A welding cell's desk needs the front panel that carries its controls. It goes into an opening 896 mm wide and 407 mm high, measured up from the desk, and rests on ledges with M4 threads at ±438 mm from the middle, 37 and 377 mm up. It holds a monitor with a body of 425 x 271 mm, a bezel of 450 x 296 mm and M4 threads at ±219 and ±100 mm, and also eight push buttons and an emergency stop for 22.3 mm holes, with contact blocks 30 x 40 mm. A stiffening frame, 180 x 232 mm, is screwed on behind the buttons at ±60 and ±106 mm. Gloved hands will strike the stop. 120 a year.

Everything here is a hole in a flat sheet, so 1.9 mm DC01 and a laser do the whole job, and a changed button layout costs nothing.

The panel is 894 x 398 mm, which leaves 1 mm at each side and at the top. The monitor takes the left and the buttons the right, so an arm at the buttons doesn't cover the screen. The cut-out of 426 x 272 mm clears the monitor's body and stays hidden under its bezel.

Nine holes stand in three rows at 60 x 62 mm, which leaves 25 mm or more between button rims for a glove. The stop has the lower right corner, nearest the hand. Four holes round the group hold the frame that takes the blow, since the sheet alone would flex.

CAD program (build123d, mm):

```python
"""Operator panel. y = 0 is its lower edge, which lies 8 mm up the opening from the desk."""

from build123d import *

SHEET = 1.9
CLEARANCE = {3: 3.4, 4: 4.5, 5: 5.5, 6: 6.6, 8: 9, 10: 11, 12: 13.5, 16: 17.5}


def corners(x, y):
    """Places at the corners of a centred rectangle, x and y from its middle."""
    return [Pos(i * x, j * y, 0) for i in (-1, 1) for j in (-1, 1)]


def listed(one_or_several):
    return one_or_several if isinstance(one_or_several, list) else [one_or_several]


def on(frames, pattern, lift=0):
    """A pattern of places in one frame or in several, lifted along each place's own z."""
    return [frame * place * Pos(0, 0, lift) for frame in listed(frames) for place in listed(pattern)]


def outline(points, radius=0):
    """A polygon with rounded corners; a third number is that corner's own radius."""
    clockwise = sum(a[0] * b[1] - a[1] * b[0] for a, b in zip(points, [*points[1:], points[0]])) < 0
    with BuildSketch() as shape:
        Polygon(*[point[:2] for point in (points[::-1] if clockwise else points)], align=None)
        for x, y, *own in points:
            if own[0] if own else radius:
                fillet(shape.vertices().sort_by_distance((x, y, 0))[0], own[0] if own else radius)
    return shape.sketch


def rectangle(x0, x1, y0, y1, radius=0):
    return outline([(x0, y0), (x1, y0), (x1, y1), (x0, y1)], radius)


HOOD_HALF = 470
HOOD_RIM = 22
PANEL_W = 2 * (HOOD_HALF - HOOD_RIM) - 2
PANEL_H = 398
LEDGE_W = 60
LEDGE_X = HOOD_HALF - SHEET - LEDGE_W / 2
PANEL_SCREWS = on(Pos(0, PANEL_H / 2, 0), corners(LEDGE_X, 170))
SCREEN = Pos(-95, 197, SHEET)
SCREEN_CUT = (426, 272)
SCREEN_SCREWS = corners(219, 100)
BUTTON_HOLE = 22.3
BUTTON_FIELD, BUTTON_PITCH = Pos(315, 194, 0), (60, 62)
BUTTONS = [BUTTON_FIELD * Pos(i * BUTTON_PITCH[0], j * BUTTON_PITCH[1], SHEET) for j in (1, 0, -1) for i in (-1, 0, 1)]
BUTTON_FRAME_SCREWS = corners(BUTTON_PITCH[0], 106)

with BuildPart() as panel:
    with BuildSketch():
        add(rectangle(-PANEL_W / 2, PANEL_W / 2, 0, PANEL_H, 2))
        with Locations((SCREEN.position.X, SCREEN.position.Y)):
            RectangleRounded(*SCREEN_CUT, 2, mode=Mode.SUBTRACT)
        with Locations([(place.position.X, place.position.Y) for place in BUTTONS]):
            Circle(BUTTON_HOLE / 2, mode=Mode.SUBTRACT)
        with Locations(PANEL_SCREWS + on(Pos(SCREEN.position.X, SCREEN.position.Y), SCREEN_SCREWS) + on(BUTTON_FIELD, BUTTON_FRAME_SCREWS)):
            Circle(CLEARANCE[4] / 2, mode=Mode.SUBTRACT)
    extrude(amount=SHEET)

result = panel.part
```
